- Sits between a 230 V terminal block and the earthed steel tray that it snaps into, so that a stray strand can't reach the metal.
- Datum: centre of the block's base, which is 24 mm across and 20 mm along; wires enter at both ends of the 20 mm.
- The block's two feet stand 8 mm to each side of centre. Their barbs are 4.8 mm across and must pass through.
- The feet leave 1.12 mm for everything under the block; the coated tray takes 0.72 mm of that.
- Free room on the tray: 30 mm to each side, 35 mm along each way.
- Air inside the light is damp and may reach about 60 °C.
- 50,000 a year.

Only 0.40 mm is left under the block, so this is a film and not a moulding. Polyester 0.25 mm thick insulates well, hardly takes up water, and leaves 0.15 mm for the feet to snap home.

The sheet is 36 x 44 mm. It stands out 6 mm beyond the block's sides and 12 mm beyond the ends, where the wires go in and a loose strand is likeliest. Both sizes stay inside the free room.

Two 4.8 mm holes at 16 mm centres let the barbs through, and the block then holds the film down, so it needs no glue. The corners have a 3 mm radius.

A flat outline with two holes is one stroke of a steel-rule die, which is cheap to make and quick to run.

The model, in CadQuery:

```python
"""Insulating sheet. z = 0 is its face on the tray; the block's base, the brief's datum, rests on the other face, at z = FILM_T."""

import cadquery as cq

BLOCK_POLE = 8
SHIELD_W, SHIELD_L, SHIELD_R, SHIELD_HOLE, FILM_T = 36, 44, 3, 4.8, 0.25

result = (
    cq.Workplane("XY")
    .box(SHIELD_W, SHIELD_L, FILM_T, centered=(True, True, False))
    .edges("|Z")
    .fillet(SHIELD_R)
    .faces(">Z")
    .workplane()
    .rarray(2 * BLOCK_POLE, 1, 2, 1)
    .hole(SHIELD_HOLE)
)
```
